Twelve of these conductors, side by side, link each solar cell to the next: from the front of one to the back of its neighbour. Together they carry 8.7 A.

Cells are 105 mm long in the wire's direction, 210 mm wide and 0.18 mm thick, with 0.7 mm between them. Datum is the middle of that gap and of the cells' thickness. Solder 0.02 mm thick joins the conductor to pads that stop 8 mm short of the cells' edges. The space in front of a cell is 0.45 mm deep, up to the glass, and must not be bridged.

Whatever lies on the front blocks light. The cells are brittle, so nothing may press on their edges. Temperature cycles between -40 and 85 °C for 25 years. About 650 million a year.

The front wants a narrow conductor and the gap wants a thin one, so one wire has two sections. It is soft copper, solder-coated on the reel, then flattened, stepped and cut.

On the front it is round, 0.3 mm. Twelve cover 3.6 mm of the cell's 210 mm and together have 0.85 mm². With its solder each stands 0.32 mm high, 0.13 mm short of the glass.

From 1.2 mm before the middle of the gap it is 0.6 x 0.12 mm, nearly the same area. It climbs 0.43 mm on a 43° ramp with 0.8 mm radii, a surface strain of 0.06 / 0.8 = 7.5%. The ramp is shifted 0.15 mm, so that it clears both cells' edges by about 0.02 mm.

Each side reaches 101 mm from the datum. About 17 mm between the pads stay free to give with temperature.

The part in CadQuery (millimetres):

```python
"""Cell wire. From the front of one cell, through the gap, to the back of the next."""

from math import acos, degrees, radians, sin
import cadquery as cq

CELL_T = 0.18
WIRE_D = 0.3
WIRE_LAP = 101
FLAT_T, FLAT_W, FLAT_START = 0.12, 0.6, 1.2  # a wire is pressed flat from just before the gap onward
SOLDER_T = 0.02  # on pads that stop 8 short of a cell's edges, so that 17 mm of wire are free to give
WIRE_FRONT, WIRE_REAR = -(CELL_T + WIRE_D) / 2 - SOLDER_T, (CELL_T + FLAT_T) / 2 + SOLDER_T
WIRE_STEP, WIRE_R, WIRE_SHIFT = WIRE_REAR - WIRE_FRONT, 0.8, 0.15  # the ramp passes both cells' edges alike
WIRE_ANGLE = degrees(acos(1 - WIRE_STEP / 2 / WIRE_R))
WIRE_RUN = WIRE_R * sin(radians(WIRE_ANGLE))
front_length = WIRE_LAP

foot, middle, top = (-WIRE_SHIFT - WIRE_RUN, WIRE_FRONT), (-WIRE_SHIFT, WIRE_FRONT + WIRE_STEP / 2), (WIRE_RUN - WIRE_SHIFT, WIRE_REAR)
path = (
    cq.Workplane("YZ")
    .moveTo(-FLAT_START, WIRE_FRONT)
    .lineTo(*foot)
    .tangentArcPoint(middle, relative=False)
    .tangentArcPoint(top, relative=False)
    .lineTo(WIRE_LAP, WIRE_REAR)
)
start = cq.Workplane("XZ", origin=(0, -FLAT_START, WIRE_FRONT))
flat = start.rect(FLAT_W, FLAT_T).sweep(path)
front = (
    cq.Workplane("XZ", origin=(0, -FLAT_START, WIRE_FRONT))
    .circle(WIRE_D / 2)
    .extrude(front_length - FLAT_START)
)

result = flat.union(front)
```
